- The joint between a robot's neck and the welded aluminium frame of its gripper head. The head must come off and go back in the same place.
- Datum: the neck's axis.
- Above: a neck flange 310 mm across, with eight M10 screws on a 275 mm circle, the first at 22.5 degrees, and two 10 mm dowels on the same circle at 0 and 180 degrees. The screws reach 15 mm below the flange.
- Below: two aluminium box tubes, 80 mm wide, centred 200 mm either side of the axis and running across the 0 degree line. They are welded to this part.
- A cable and an air line come down the middle.
- Load: up to 240 kg hangs below the neck, and swings.
- 200 a year.

Since the tubes are welded on, the plate must be a weldable alloy: 6061-T6, cut by laser. At 15 mm it gives the M10 screws all of their available thread, 1.5 diameters, which suits aluminium. At rest each screw carries only 2,354 / 8 = 294 N; the rest is reserve for swinging.

The plate is 520 x 440 mm. It extends 20 mm past the tubes' outer sides, room for a fillet weld, and follows each tube for 440 mm. All screws and dowels fall between the tubes, so their holes can go right through.

Welding heat moves the plate, so threads and dowel holes are made in a jig afterwards. The same heat bows the seat under the neck flange, so that is milled flat first: the blank is cut from 16 mm plate, and milling leaves the 15 mm drawn. The dowels are a press fit here and stay with the head when it comes off. Since the two dowels are alike and lie opposite each other, they also let the head go on turned by half a turn. So the plate has a mark: a dot 6 mm across and 1 mm deep in its top, at 0 degrees and 4 mm outside the flange, cut in the same jig as the dowel holes. The neck's designer is asked for a like dot in the flange's rim, at 0 degrees, to meet it. The dots show the right way round, but don't bar the wrong one. A 150 mm hole in the middle passes the lines.

CAD program (FreeCAD, mm):

```python
"""Crown plate."""

import math
import FreeCAD as App
import Part
from FreeCAD import Vector

MIDDLE = [(0, 0)]


def polar(radius, angle):
    return radius * math.cos(math.radians(angle)), radius * math.sin(math.radians(angle))


def ring(diameter, count, start=0):
    return [polar(diameter / 2, start + 360 * k / count) for k in range(count)]


DOWEL_D = 10
NECK_PCD = 275
CROWN_L, CROWN_W, CROWN_T = 520, 440, 15


def slab(length, width, thickness, radius):
    box = Part.makeBox(length, width, thickness, Vector(-length / 2, -width / 2, 0))
    return box.makeFillet(radius, [e for e in box.Edges if e.BoundBox.ZLength > thickness / 2])


def rod(d, z0, z1, spots=MIDDLE):
    return [Part.makeCylinder(d / 2, z1 - z0, Vector(x, y, z0)) for x, y in spots]


NECK_SCREWS, NECK_DOWELS = ring(NECK_PCD, 8, 22.5), ring(NECK_PCD, 2)
MARK_AT, MARK_D, MARK_DEPTH = [(162, 0)], 6, 1  # a dot just outside the neck's flange, to meet one on its rim: the dowels alone allow half a turn


def crown_plate():
    bore = rod(150, 0, CROWN_T)
    threads = rod(10, 0, CROWN_T, NECK_SCREWS)
    dowels = rod(DOWEL_D, 0, CROWN_T, NECK_DOWELS)
    mark = rod(MARK_D, CROWN_T - MARK_DEPTH, CROWN_T, MARK_AT)
    return slab(CROWN_L, CROWN_W, CROWN_T, 20).cut(bore + threads + dowels + mark)


result = crown_plate()
Part.show(result)
```
